- Job: a rib under the middle of a welding cell's steel deck. It carries the seam where two deck plates butt, and ties two cross beams together.
- Datum: middle of the seam, at the underside of the base. x runs along the seam, z up.
- Cross beams: channels 120 mm high with 55 mm flanges, 7 mm thick, open toward each other. Flange tips at x = ±502.5, inner web faces at x = ±550.5.
- Deck plates: undersides at z = 120, butting along y = 0.
- Load: a robot pedestal's edge presses down with up to 4 kN, 150 mm from each web.
- It goes in sideways, along y, before the second side rail closes the base. It is welded there and painted with the base.
- Dry indoor floor; 100 a year.

The rib must hold up a seam and reach two webs that lie inside open channels. A flat S235 plate, 9.53 mm thick, does both, and laser cutting gives the whole outline in one step.

Between the flange tips it has the full 120 mm height, so it meets the deck and gives each plate about 4.8 mm of edge to be welded to. At each end a tongue 48 mm long runs on to within 2 mm of the web. The tongue is 96 mm high, from z = 12 to 108, which leaves 5 mm to each flange. Lengthwise the rib has 2 mm of play at each end: its shoulders stand at x = ±500.5 and the ends of its tongues at x = ±548.5. A rib that filled the 1005 mm between the flange tips and the 1101 mm between the webs exactly would jam if the beams stood even slightly too close. The fillet welds bridge the 2 mm gaps.

With 4 kN at 150 mm from each end, the moment is 600 N m. The section modulus is 9.53 x 120² / 6 = 22,900 mm³, so the stress is 26 MPa, low for S235. There are no holes, as everything is welded.

The part in OpenSCAD (millimetres):

```openscad
// Middle spine.

$fn = 96;

T10 = 9.53;
CHANNEL_H = 120;
CHANNEL_W = 55;
CHANNEL_T = 7;
BEAM_X = [530, 770, 1590, 2000];
PLAY = 2;  // at each end, so that the rib slides in between standing beams; the welds bridge it

pitch = 2 * BEAM_X[0];

x = (pitch - CHANNEL_W) / 2 - PLAY;
reach = CHANNEL_W - CHANNEL_T;
low = CHANNEL_T + 5;
high = CHANNEL_H - CHANNEL_T - 5;

tongue = [
    [x, 0], [x, low], [x + reach, low],
    [x + reach, high], [x, high], [x, CHANNEL_H]
];

// A sketch in x and z, from y0 to y1.
module side_slab(y0, y1) {
    translate([0, y1, 0])
        rotate([90, 0, 0])
            linear_extrude(height = y1 - y0)
                children();
}

side_slab(-T10 / 2, T10 / 2)
    polygon(concat(
        tongue,
        [for (k = [len(tongue) - 1 : -1 : 0]) [-tongue[k][0], tongue[k][1]]]
    ));
```
